Give a prosthetic foot its shape: a soft cover that fills a size 43 shoe and slips over two steel leaf springs.

Datum: the floor under the ankle's axis, forward positive. Inside the shoe, with a sock on, there is room from −78 to 186 mm; the insole lies at height 28 mm under the heel and 23 mm under the ball. The toe leaf, 4.76 mm thick and 48 mm wide at its end, runs flat to 130 mm with its underside at 30 mm. Behind the ball it climbs to the ankle. The heel leaf, 3.42 × 56 mm, ends at −47 mm with its underside at 35.2 mm, and bows round in front at 12 mm.

The wearer's 1,226 N pass through the cover at heel and ball. It must stay on without screws, yet come off for service, and must leave the ankle free above 105 mm. Sweat. 1,500 a year.

A soft, closed shape with a deep hollow suits foam cast in a mould with cores, and 1,500 a year pay for the tool.

The outside follows the shoe, 264 mm long. The toe leaf stops at 130 mm, so the last 56 mm are plain foam and bend like toes. Under both leaves lie 6 mm of foam, which spread the load and keep the steel off the insole.

The cover holds by grip and by a hook. Its hollows are 0.5 mm a side narrower than the leaves, 47 mm at the toe and 55 mm at the heel. Behind, a slot 12 mm deep takes the heel leaf's end under a foam ledge. At its full 56 mm the leaf's corners would lie only 1 mm inside the skin there, too little for a foam wall, and its edges could chafe through the sock to the shoe. So the heel spring's designer is asked to narrow the leaf to 48 mm over its last 12 mm. This must be settled before the mould is made, as the full leaf does not fit the slot. The slot is drawn to suit, 47 mm wide and closed at its sides, which leaves at least 4 mm of foam on each side; the soft foam strips off the slot's core as it does off the leaf. To fit it, the foam is stretched over both springs.

The toe tunnel's roof rises backward at 30°, so that its core can leave up and back through the ankle opening. The shell ends at 90 mm, well below the ankle's screws.

CAD program (build123d, mm):

```python
"""Foot shell."""

import functools
import math
from build123d import *

def polar(r, angle):
    return r * math.cos(math.radians(angle)), r * math.sin(math.radians(angle))


SPRING_WIDTH, TOE_Z, TOE_TOP, TOE_LEAF, HEEL_LEAF = 48, 30, 105, 4.76, 3.42
PAD_T = 3
TOE_UNDER = TOE_TOP - TOE_LEAF
HEEL_END = -47
HEEL_FRONT = 12
HEEL_R = 31
HEEL_WIDTH = 56
HEEL_END_WIDTH = 48  # over the leaf's last 12 mm, as asked of the heel spring
HEEL_TOP = TOE_UNDER - PAD_T
HEEL_Z = HEEL_TOP - 2 * HEEL_R
TOE_TIP = 130
TOE_CORNER = 14
FOOT_ROWS = [(22, -37, 37, -72, 180, 2.6, 0.14), (32, -41, 41, -77, 186, 2.6, 0.14), (44, -40, 40, -78, 178, 2.7, 0.13), (58, -38, 38, -78, 144, 2.9, 0.08),
             (78, -35, 35, -75, 98, 3, 0), (94, -33, 33, -71, 66, 3, 0), (110, -32, 32, -66, 48, 2.7, 0), (134, -30, 30, -59, 36, 2.2, 0),
             (156, -28, 28, -50, 25, 2.1, 0), (174, -21, 21, -30, 19, 2, 0)]  # the last figure widens the front
SOLE_LINE = [(-110, HEEL_Z - 6), (0, HEEL_Z - 6), (90, TOE_Z - 6), (220, TOE_Z - 6)]
SHELL_TOP, SHELL_GRIP, WELL_BACK, WELL_FRONT, ARCH_END, TUNNEL_SLOPE, TUNNEL_ROOF, HEEL_LIP = 90, 0.5, -74, 33, 83, 23, 30, 12


def outline(points, plane=Plane.XY):
    """A closed outline; a third figure rounds that corner."""
    with BuildSketch(plane) as sketch:
        with BuildLine():
            Polyline(*[p[:2] for p in points], close=True)
        make_face()
        for p in points:
            if len(p) > 2:
                fillet(sketch.vertices().sort_by_distance((p[0], p[1], 0))[0], p[2])
    face = sketch.sketch.face()
    return face if face.normal_at().dot(plane.z_dir) > 0 else -face


def block(x, y, z, mode=Mode.ADD):
    with Locations((x[0], y[0], z[0])):
        Box(x[1] - x[0], y[1] - y[0], z[1] - z[0], align=Align.MIN, mode=mode)


def between(z0, z1):
    block((-300, 300), (-300, 300), (z0, z1), Mode.INTERSECT)


def oval(z, x0, x1, y0, y1, fullness, egg=0, dip=0):
    points = []
    for k in range(32):
        c, s = polar(1, 360 * (k + 5) / 32)
        r = (abs(c) ** fullness + abs(s) ** fullness) ** (-1 / fullness)
        inward = min(max((c + 0.8) / 1.25, 0), 1)
        points.append(Vector((x0 + x1) / 2 + (x1 - x0) / 2 * r * c * (1 + egg * r * s), (y0 + y1) / 2 + (y1 - y0) / 2 * r * s, z - dip * inward ** 2 * (3 - 2 * inward)))
    return Wire([Edge.make_spline(points, periodic=True, parameters=list(range(33)))])


def ovals(rows, wall, count):
    """Ovals at even steps on a smooth skin through the rows; wall moves it inward."""
    steps = [math.hypot(b[0] - a[0], max(abs(v - u) for u, v in zip(a[1:5], b[1:5]))) for a, b in zip(rows, rows[1:])]
    rates = [[(v - u) / h for u, v in zip(a, b)] for a, b, h in zip(rows, rows[1:], steps)]
    slopes = [rates[0], *([2 * p * q / (p + q) if p * q > 0 else 0 for p, q in zip(a, b)] for a, b in zip(rates, rates[1:])), rates[-1]]
    even, wires = [], []
    for i in range(count):
        s, k = i * sum(steps) / (count - 1), 0
        while k < len(steps) - 1 and s > steps[k]:
            s, k = s - steps[k], k + 1
        t, h = s / steps[k], steps[k]
        even.append([(1 + 2 * t) * (1 - t) ** 2 * a + t * (1 - t) ** 2 * h * p + t * t * (3 - 2 * t) * b + t * t * (t - 1) * h * q
                     for a, b, p, q in zip(rows[k], rows[k + 1], slopes[k], slopes[k + 1])])
    for k, row in enumerate(even):
        a, b = even[max(k - 1, 0)], even[min(k + 1, count - 1)]
        sides = [row[i] + wall * math.hypot(1, (b[i] - a[i]) / (b[0] - a[0])) * (1 if i % 2 else -1) for i in range(1, 5)]
        wires.append(oval(row[0], *sides, *row[5:]))
    return wires


def hull(rows, wall=0, count=20):
    return Solid.make_loft(ovals(rows, wall, count))


@functools.cache
def foot_form(grown):
    with BuildPart() as form:
        add(hull(FOOT_ROWS, -grown, 24))
        extrude(outline([(y, z - grown) for y, z in SOLE_LINE] + [(220, 0), (-110, 0)], Plane.YZ), 70, both=True, mode=Mode.SUBTRACT)
    return form.part


def shell_well():
    top, lip = SHELL_TOP + 25, HEEL_END + HEEL_LIP
    lean = (top - HEEL_Z) * math.tan(math.radians(TUNNEL_SLOPE + 1))
    with BuildPart() as well:
        for back, front, width in ((HEEL_END, HEEL_FRONT, HEEL_WIDTH), (WELL_BACK, WELL_FRONT, SPRING_WIDTH)):
            side = [(lip, HEEL_Z), (front, HEEL_Z), (front + lean, top), (back, top), (lip, HEEL_Z + 2 * HEEL_LIP)]
            extrude(outline(side, Plane.YZ), width / 2 - SHELL_GRIP, both=True)
    return well.part


def shell_heel_slot():
    """Takes the heel spring's narrowed end under a square ledge; foam closes its sides and strips off its core."""
    lip = HEEL_END + HEEL_LIP
    side = [(HEEL_END, HEEL_Z, 1), (lip, HEEL_Z), (lip, HEEL_Z + HEEL_LEAF), (HEEL_END, HEEL_Z + HEEL_LEAF, 1)]
    with BuildPart() as slot:
        extrude(outline(side, Plane.YZ), HEEL_END_WIDTH / 2 - SHELL_GRIP, both=True)
    return slot.part


def shell_tunnel():
    """Room for the toe spring; its core leaves up and back through the ankle opening."""
    (run, rise), (arch_run, arch_rise) = polar(130, TUNNEL_ROOF), polar(65, TUNNEL_SLOPE - 1)
    tip = TOE_Z + TOE_LEAF
    side = [(ARCH_END - arch_run, TOE_Z + arch_rise), (ARCH_END, TOE_Z), (TOE_TIP, TOE_Z), (TOE_TIP, tip), (TOE_TIP - run, tip + rise)]
    half = SPRING_WIDTH / 2 - SHELL_GRIP
    with BuildPart() as tunnel:
        extrude(outline(side, Plane.YZ), half, both=True)
        extrude(outline([(-half, 0), (half, 0), (half, TOE_TIP, TOE_CORNER), (-half, TOE_TIP, TOE_CORNER)]), 120, mode=Mode.INTERSECT)
    return tunnel.part


with BuildPart() as shell:
    add(foot_form(0))
    between(0, SHELL_TOP)
    add(shell_well(), mode=Mode.SUBTRACT)
    add(shell_tunnel(), mode=Mode.SUBTRACT)
    add(shell_heel_slot(), mode=Mode.SUBTRACT)

result = shell.part
```
